Two servos in our robot's arm sit in cradles made of two halves. The front half holds the servo; yours closes the back, and has to work in both places.

Take x from your upright's outer face towards the servo, z up from the servo's output axis. The front half has a flat foot whose top is at z −43, with M3 screws at x 12.5 and 20.5, y ±7. The servo's case begins at x 6 and its tabs end at z −37.

In the forearm, an M3 pivot screw enters your upright on the axis from outside and ends at x 5; a bracket swings past 2 mm outside. At the claw, the upright is bolted flat to the wrist by four M3 screws round the axis, 14 mm apart in z and 8 mm in y, with their heads inside. There it carries claw and load, about 0.3 N m. Leads need a tie point. 200 a year, damp.

Both places need an upright on the axis and a foot on the other half, so one angle of 2 mm 5052 will do, laser-cut, bent once and anodised. It is 32 mm deep. At the bend that gives 32 × 2² / 6 = 21 mm³, and the claw's 0.3 N m makes only about 14 MPa.

The upright carries both sets of holes. On the axis is a 4.2 mm hole for an M3 clinch nut, which takes the pivot screw where no spanner fits. Round it are four 3.2 mm holes for the wrist. With 4 mm between upright and servo case, there is room for either the nut or the screw heads, and nothing stands out towards the swinging bracket.

The upright ends 13 mm above the axis, with 8 mm corners. The foot is 25.5 mm long and lies on the other half's. A 6 mm hole at z −24 takes a cable tie.

The model, in CadQuery:

```python
"""Cradle back. Its foot lies on the front half's; its leg takes a pivot screw, or is screwed to the wrist.
The origin is on the servo's output axis, 20 mm inside the leg's outer face, and x runs outward: the brief's x is 20 minus the x here."""

import cadquery as cq

SHEET = 2
CLOSE_HOLE = 3.2
CLINCH_HOLE = 4.2
SERVO_TAB, SERVO_FACE = 2.5, 15.5
FORK_W = 66
BRACKET_R = 6
UPPER_X = FORK_W / 2 - SERVO_FACE + SERVO_TAB  # the leg's outer face
U_W = 57
U_HOLES = (8, 14)
HORN_X = -UPPER_X + SHEET + SERVO_TAB - SERVO_FACE  # face of the servo's output disc
U_X = HORN_X - SHEET + U_W / 2
CRADLE_L, CRADLE_DEPTH, CRADLE_BACK, CRADLE_TOE = 45, 32, 13, 5
CRADLE_HOLE, CRADLE_HOLE_Z = 6, -24  # for a cable tie

CRADLE_SCREWS_X = U_X + U_HOLES[0]  # middle of the foot's screws

z = SHEET - CRADLE_L  # underside of the foot
toe = CRADLE_SCREWS_X - U_HOLES[0] / 2 - CRADLE_TOE
inside = UPPER_X - SHEET
bend = 2 * SHEET  # outside radius; the inside radius is SHEET

# An angle whose leg stands at the back and whose foot ends at the toe
cradle = (
    cq.Workplane("XZ")
    .moveTo(toe, z)
    .lineTo(UPPER_X - bend, z)
    .tangentArcPoint((UPPER_X, z + bend), relative=False)
    .lineTo(UPPER_X, CRADLE_BACK)
    .lineTo(inside, CRADLE_BACK)
    .lineTo(inside, z + bend)
    .tangentArcPoint((UPPER_X - bend, z + SHEET), relative=False)
    .lineTo(toe, z + SHEET)
    .close()
    .extrude(CRADLE_DEPTH / 2, both=True)
)

# Rounded corners at the ends of the leg and the foot
cradle = cradle.edges("|X").edges(">Z").fillet(BRACKET_R + 2)
cradle = cradle.edges("|Z").edges("<X").fillet(3)

# Screw holes in the foot
cradle = cradle.cut(
    cq.Workplane("XY", origin=(CRADLE_SCREWS_X, 0, z))
    .rarray(*U_HOLES, 2, 2)
    .circle(CLOSE_HOLE / 2)
    .extrude(SHEET)
)

# Holes in the leg
back = cq.Workplane("YZ", origin=(inside, 0, 0))
cradle = (
    cradle
    .cut(back.circle(CLINCH_HOLE / 2).extrude(SHEET))
    .cut(back.rarray(*U_HOLES, 2, 2).circle(CLOSE_HOLE / 2).extrude(SHEET))
    .cut(back.pushPoints([(0, CRADLE_HOLE_Z)]).circle(CRADLE_HOLE / 2).extrude(SHEET))
)

result = cradle
```
